Between two larger covers on the inner side of a prosthetic forearm, 84 mm across, a tapering gap remains, and this cover closes it level with them. Measured down from the elbow's axis, the gap begins at the edge of the elbow cuff at about 30 mm, is 26 mm wide at 60 mm and narrows to about 5 mm at 116 mm; the socket's wall lies 3 to 5 mm under the surface. Two holding points exist: a pocket under the cuff's edge, 6.2 mm wide and 4.3 mm deep, with its roof 1 mm below the surface, and an M2 insert at 103 mm, 4.6 mm below the surface and about 10 mm from the gap's middle, where a neighbour fitted later will hide it. It meets knocks, sleeves and sweat but carries no load of the arm. The maker needs 150 a year.

A doubly curved sliver at 150 a year does not pay for a mould, so it is powder printed in PA12 and painted.

The panel follows the forearm's surface with a 2 mm wall and a slight crown of 0.5 mm. It is about 23 mm wide at most and 2.5 mm at its lower end, which leaves a seam all round. Both long edges roll down by 0.8 mm, so that a sleeve does not catch on them.

One screw is enough. At the top a tongue 5.6 mm wide and 1 mm thick reaches 4 mm under the cuff, which holds that end down. Lower down, a tab reaches 9 mm sideways to the M2 insert. It passes under the neighbouring cover, so no screw head shows.

CAD program (CadQuery, mm):

```python
"""Medial panel. X runs down the forearm toward the wrist, and the elbow's axis lies at x = -272; the panel's outside faces -Z."""

import math
import cadquery as cq

FOREARM = [(-285, -33, 45, -41, 36, 2), (-260, -33, 45, -41, 36, 2), (-240, -35, 44, -42, 37, 2), (-220, -39, 43, -44, 38, 2), (-190, -42, 42, -45, 38, 2),
           (-160, -44, 40, -44, 40, 2), (-130, -43, 33, -39, 39, 2), (-100, -37, 31, -36, 36, 2), (-70, -30, 34, -31, 31, 2),
           (-45, -27, 37, -27, 27, 2), (-20, -28, 32, -23, 25, 2), (0, -25, 27, -23, 23, 2), (15, -24, 26, -22, 22, 2)]
PANEL_WALL, PANEL_ROLL = 2, 0.8
MEDIAL_PANEL = [[(-243, 261, 0), (-222, 257, 0), (-200, 254, 0), (-178, 251, 0), (-156, 255, 0)], [(-227, 286, 0), (-212, 288, 0), (-198, 275, 0), (-178, 262, 0), (-156, 258.5, 0)]]
CUFF = [(0, -214, -223, -228, 0), (20, -212, -224, -229, 0), (40, -210, -229, -236, 0), (60, -210.5, -237, -246, 0), (80, -211.5, -240, -250, 0), (110, -222, -246, -258, 0), (135, -227, -242, -267, 0.5), (150, -231, -238, -272, 2),
        (165, -239, -256, -273, 0.5), (185, -249.5, -261, -274, 0), (215, -249, -259, -269, 0), (255, -247.5, -257, -264, 0), (270, -239, -253, -260, 0), (290, -227, -248, -256, 0), (320, -220, -234, -241, 0), (340, -216.5, -226, -231, 0)]
LOW_SEAT, TAB_T, TAB_L, BOSS_D = -4.6, 1.9, 9, 7
FIXINGS = [(-169, 270, 90)]
TONGUES, COVER_TONGUE = [(-230, 273)], (2.8, -2.3, -1.3, 4)


def sind(a):
    return math.sin(math.radians(a))


def cosd(a):
    return math.cos(math.radians(a))


def curve(rows, at):
    """The row at `at` on smooth curves through the rows, whose first column rises."""
    k = min(max(sum(r[0] <= at for r in rows) - 1, 0), len(rows) - 2)
    a, b = rows[k], rows[k + 1]
    before, after, h = rows[max(k - 1, 0)], rows[min(k + 2, len(rows) - 1)], b[0] - a[0]
    t = (at - a[0]) / h
    return [(1 + 2 * t) * (1 - t) ** 2 * a[i] + t * t * (3 - 2 * t) * b[i] + t * (1 - t) ** 2 * h * (b[i] - before[i]) / (b[0] - before[0])
            + t * t * (t - 1) * h * (after[i] - a[i]) / (after[0] - a[0]) for i in range(1, len(a))]


def on_section(x, y0, y1, z0, z1, n, angle):
    r = (abs(cosd(angle)) ** n + abs(sind(angle)) ** n) ** (-1 / n)
    return cq.Vector(x, (y0 + y1 + (y1 - y0) * r * cosd(angle)) / 2, (z0 + z1 + (z1 - z0) * r * sind(angle)) / 2)


def skin(x, angle, lift=0.0):
    """The point of a form at x and at an angle from +Y toward +Z, lifted off it."""
    y0, y1, z0, z1, n = curve(FOREARM, x)
    return on_section(x, y0 - lift, y1 + lift, z0 - lift, z1 + lift, n, angle)


def seat(x, angle, lift=0.0):
    """A place on a form, with z square to its skin and x along it."""
    along = skin(x + 1, angle) - skin(x - 1, angle)
    normal = (skin(x, angle + 1) - skin(x, angle - 1)).cross(along).normalized()
    return cq.Plane(skin(x, angle) + normal * lift, along, normal)


def across(rails, t):
    """Where each rail is at the share t of its length."""
    return [curve([(k, *p) for k, p in enumerate(rail)], t * (len(rail) - 1)) for rail in rails]


def rail_line(spots, steps, crown, drop):
    """Points across a panel, from rail to rail; `drop` under its face, or else rolled down at both rails."""
    rows = [curve([(k, *p) for k, p in enumerate(spots)], u * (len(spots) - 1)) for u in steps]
    return [skin(x, angle, lift + crown * 4 * u * (1 - u) - (drop or PANEL_ROLL * (u in (0, 1)))) for (x, angle, lift), u in zip(rows, steps)]


def panel(rails, wall=PANEL_WALL, crown=0.0, stations=21):
    """A panel that is lofted along rails of (x, angle, lift), with a crease at each."""
    steps, sections, ends = [0, 0.1, 0.3, 0.5, 0.7, 0.9, 1], [], []
    for k in range(stations):
        spots = across(rails, k / (stations - 1))
        outer, inner = [cq.Edge.makeSpline(rail_line(spots, steps, crown, drop), parameters=steps) for drop in (0, wall)]
        sections.append(cq.Wire.assembleEdges([
            outer,
            cq.Edge.makeLine(outer.endPoint(), inner.endPoint()),
            inner,
            cq.Edge.makeLine(inner.startPoint(), outer.startPoint()),
        ]))
        if k in (0, stations - 1):
            ends.append(cq.Face.makeRuledSurface(outer, inner))
    sides = cq.Solid.makeLoft(sections).Faces()[:4]
    return cq.Solid.makeSolid(cq.Shell.makeShell([*sides, *ends]))


def post(at, d, low, high, x=0):
    """A cylinder on the z axis of a place, or x along from it."""
    return cq.Workplane(at).workplane(offset=low).moveTo(x, 0).circle(d / 2).extrude(high - low)


def countersink(at, d, deep):
    """The hole for an ISO 10642 screw whose head is level with the place."""
    head = 2.24 * d + 0.1
    half = [(0, 4), (head / 2, 4), (head / 2, 0.05), (0.55 * d, 0.05 - head / 2 + 0.55 * d), (0.55 * d, -deep), (0, -deep)]
    hole = cq.Workplane("XZ").polyline(half).close().revolve(360, (0, 0), (0, 1))
    return cq.Workplane(obj=hole.val().moved(cq.Location(at)))


def cuff_row(angle):
    return curve([(a + turn, *r) for turn in (-360, 0, 360) for a, *r in CUFF], angle % 360)


def cover_tongue(x, angle):
    """A cover's tongue."""
    (r, low, top, length), edge = COVER_TONGUE, cuff_row(angle)[0]
    start, end = r - length, x - edge
    return (
        cq.Workplane(seat(edge, angle))
        .workplane(offset=low)
        .center((start + end) / 2, 0)
        .slot2D(end - start + 2 * r, 2 * r)
        .extrude(top - low)
    )


def hidden_tab(x, angle, turn):
    """A tab for a screw, with its boss and the post that joins it to the cover."""
    at = seat(x, angle).rotated((0, 0, turn))
    r0, r1 = BOSS_D / 2, BOSS_D / 2 - 1
    s = (r0 - r1) / TAB_L
    c = math.sqrt(1 - s * s)
    return (
        cq.Workplane(at)
        .workplane(offset=LOW_SEAT + 0.25)
        .moveTo(r0 * s, -r0 * c)
        .lineTo(TAB_L + r1 * s, -r1 * c)
        .threePointArc((TAB_L + r1, 0), (TAB_L + r1 * s, r1 * c))
        .lineTo(r0 * s, r0 * c)
        .threePointArc((-r0, 0), (r0 * s, -r0 * c))
        .close()
        .extrude(TAB_T - 0.25)
        .union(post(at, BOSS_D - 1, LOW_SEAT, LOW_SEAT + 1))
        .union(post(at, BOSS_D - 2.6, LOW_SEAT + 1, -1.4, x=TAB_L))
    )


cover = cq.Workplane(obj=panel(MEDIAL_PANEL, crown=0.5))
for x, a in TONGUES:
    cover = cover.union(cover_tongue(x, a).union(post(seat(x, a), 4, -1.8, -0.9)))
for x, a, tab in FIXINGS:
    cover = cover.union(hidden_tab(x, a, tab))
for x, a, tab in FIXINGS:
    cover = cover.cut(countersink(seat(x, a, LOW_SEAT + TAB_T), 2, 4))

result = cover
```
